A walk-behind truck's tiller is raised by a gas spring when the driver lets go. The spring's upper stud needs a firm seat on the side of the tiller.

Requirements:
- The tiller is a steel tube, 40 mm wide with a 3 mm wall. The seat is on its flat side, 250 mm from the hinge.
- The stud has an M8 thread 8 mm long and a shoulder that must bear 33 mm from the tiller's centre plane.
- The spring pushes with 600 N, across the stud, 46 mm from the same plane.
- The seat must never work loose: the spring acts all the time.
- Indoor use; 60 a year.

The tube's 3 mm wall is too thin for the stud's 8 mm of thread, and the shoulder has to stand 33 − 20 = 13 mm off the tube. A short round boss welded to the wall solves both.

It is sawn from drawn 16 mm S355 bar, faced to 13 mm and chamfered 0.5 mm at both ends. S355 welds readily to the tube. The M8 thread goes right through, which is simpler to tap than a blind hole and is longer than the stud needs.

The spring's line lies 26 mm from the tube, so the root sees 600 × 26 = 15.6 N·m. On a 16 mm ring with an 8 mm hole that is about 41 MPa, low enough for a weld that is loaded at every stroke.

The model, in build123d:

```python
"""Spring boss. z runs outward from the tube's side, 20 mm from the tiller's centre plane."""

from collections import namedtuple
from build123d import *

UP = (0, 0, 1)
DOWN = (0, 0, -1)
PITCH = {3: 0.5, 4: 0.7, 5: 0.8, 6: 1, 8: 1.25, 10: 1.5, 12: 1.75, 16: 2}
Holes = namedtuple("Holes", "d points way depth kind sink pitch", defaults=("plain", 0, None))
Tube = namedtuple("Tube", "w h wall r")


def stepped(start, *steps, edge=0.5, inside=False):
    """A turned outline (diameter, z) from steps (diameter, up to z), with each proud edge chamfered."""
    points, z0, into = [], start, 2 * edge * (1 if inside else -1)
    proud = lambda d, k: not 0 <= k < len(steps) or (steps[k][0] - d) * into / edge > 4 * edge
    for k, (d, z1) in enumerate(steps):
        points += [(d + into, z0), (d, z0 + edge)] if proud(d, k - 1) else [(d, z0)]
        points += [(d, z1 - edge), (d + into, z1)] if proud(d, k + 1) else [(d, z1)]
        z0 = z1
    return points


CHEEK_T = 8
HUB_W = 50
TILLER = Tube(40, 30, 3, 5)
SPRING_BOSS_H = HUB_W / 2 + CHEEK_T - TILLER.w / 2
SPRING_BOSS, SPRING_BOSS_TAP = stepped(0, (16, SPRING_BOSS_H)), Holes(8, [(0, 0, SPRING_BOSS_H)], DOWN, SPRING_BOSS_H, "tap")


def at(point, way=UP, across=None):
    return Plane(origin=point, z_dir=way, x_dir=across).location


def pins(d, points, way, length, mode=Mode.ADD):
    with Locations(*[at(p, way) for p in points]):
        Cylinder(d / 2, length, align=(Align.CENTER, Align.CENTER, Align.MIN), mode=mode)


def bores(d, points, way, depth):
    pins(d, points, way, depth, Mode.SUBTRACT)


def outline(points, r=0, plane=Plane.XY):
    turn = sum(a[0] * b[1] - b[0] * a[1] for a, b in zip(points, [*points[1:], points[0]]))
    with BuildSketch(plane) as sketch:
        Polygon(*(points if turn > 0 else points[::-1]), align=None)
        if r:
            fillet(sketch.vertices(), r)
    return sketch.sketch


def spin(points, mode=Mode.ADD):
    """Revolves a half section (r, z) about z."""
    revolve(outline(points, plane=Plane.XZ), Axis.Z, mode=mode)


def turned(outside, bore=None):
    bore = bore or [(0, outside[0][1]), (0, outside[-1][1])]
    spin([(d / 2, z) for d, z in outside + bore[::-1]])


def core(holes):
    """Diameter and depth of the drilled hole under a thread."""
    pitch = holes.pitch or PITCH[holes.d]
    return round((holes.d - pitch) * 10 + 0.01) / 10, holes.depth + 2 * pitch * (holes.kind == "blind")


def drill(*sets):
    for holes in sets:
        bores(holes.d, holes.points, holes.way, holes.depth)
        if holes.kind == "blind":
            bores(core(holes)[0], holes.points, holes.way, core(holes)[1])
        if holes.sink:
            with Locations(*[at(p, holes.way) for p in holes.points]):
                Cone(holes.sink / 2, holes.d / 2, (holes.sink - holes.d) / 2, align=(Align.CENTER, Align.CENTER, Align.MIN), mode=Mode.SUBTRACT)


with BuildPart() as boss:
    turned(SPRING_BOSS)
    drill(SPRING_BOSS_TAP)

result = boss.part
```
